This deck joins every unit of a classroom robot; x runs forward from its rear edge, y from its middle. Two gearboxes lie against its underside with outer faces at y ±38 between wheels whose inner faces are at y ±41, and each is held by 2.5 mm cable ties through a mounting hole at x 41.8 and a rear lug at x 7, y ±28.6, while two front skids enter from below with 3 mm thick tenons at y ±10.5, x 92.3 to 104 and 109 to 115, and shoulders reaching x 120. On top are a 58 mm wide battery block, taped at x 13, and a circuit board's adhesive feet, x 44 to 87; motor wire pairs 2.5 mm across rise at x 61, y ±6, two 1.4 mm battery leads are tied down at x 67, y 15, and 20 N of thumb load acts at x 117; 500 a year.

Everything fastens by tie, tape or glue, so a flat sheet with holes is enough. I laser-cut it from 3 mm plywood, which takes wood glue and adhesive tape and needs no tooling.

At 120 x 76 it ends flush with the gearboxes and with the skids' shoulders, and leaves 3 mm to each wheel. The thumb load stresses it to about 4 MPa at the skids' rear slots, so 3 mm is strong enough without ribs.

Tie holes are 3.6 mm for the 2.5 mm straps. Those for the motors lie at (9, ±31.5) and (41.8, ±16.5), so the first strap closes round the rear edge and the second round the side edge. Two more, 7 mm apart, straddle the battery leads. Wire pairs pass through 5 mm holes. The four slots have 0.1 mm play on each side of the tenons, and the front ones leave 4.9 mm of wood ahead of them. Eight 3.2 mm holes are spare, and the corners are rounded to R3.

The part in FreeCAD (millimetres):

```python
"""Plate."""

import FreeCAD as App
import Part
from FreeCAD import Vector

SIDES = (-1, 1)  # right, left
MOUNT_X = 20.5
AXLE_X = 21.3
PLATE_L, PLATE_W, PLATE_T, PLATE_R = 120, 76, 3, 3
SPARE_HOLE_D, SPARE_HOLES = 3.2, [(20.5, 34), (31.5, 34), (31.5, 25), (33.5, 20.5)]
TIE_HOLE_D, REAR_TIE_AT, FRONT_TIE_AT = 3.6, (9, 31.5), (AXLE_X + MOUNT_X, 16.5)
LEAD_HOLE_D, LEAD_HOLE_AT = 5, (61, 6)
BATTERY_TIE_AT, BATTERY_TIE_SPAN = (67, 15), 7  # two holes astride the battery leads, under the board
SKID_Y = 10.5
POST_X, TENON_X = (92.3, 104), (109, 115)  # the post is the rear tenon; it goes on up to locate the board and carry the edge connector
MORTISE_PLAY = 0.1


def row(count, pitch):
    return [(k - (count - 1) / 2) * pitch for k in range(count)]


def plate_holes():
    paired = [(*at, SPARE_HOLE_D) for at in SPARE_HOLES] + [(*REAR_TIE_AT, TIE_HOLE_D), (*FRONT_TIE_AT, TIE_HOLE_D), (*LEAD_HOLE_AT, LEAD_HOLE_D)]
    battery_tie = [(BATTERY_TIE_AT[0] + x, BATTERY_TIE_AT[1], TIE_HOLE_D) for x in row(2, BATTERY_TIE_SPAN)]
    return [(x, side * y, d) for side in SIDES for x, y, d in paired] + battery_tie


def plate_mortises():
    """Middle, length and width of the slots for the skids' tenons."""
    return [((x0 + x1) / 2, side * SKID_Y, x1 - x0 + 2 * MORTISE_PLAY, PLATE_T + 2 * MORTISE_PLAY) for side in SIDES for x0, x1 in (POST_X, TENON_X)]


plate = Part.makeBox(PLATE_L, PLATE_W, PLATE_T, Vector(0, -PLATE_W / 2, 0))
plate = plate.makeFillet(PLATE_R, [e for e in plate.Edges if e.BoundBox.ZLength > PLATE_T / 2])
for x, y, d in plate_holes():
    plate = plate.cut(Part.makeCylinder(d / 2, PLATE_T + 2, Vector(x, y, -1)))
for x, y, length, width in plate_mortises():
    plate = plate.cut(Part.makeBox(length, width, PLATE_T + 2, Vector(x - length / 2, y - width / 2, -1)))

result = plate
Part.show(result)
```
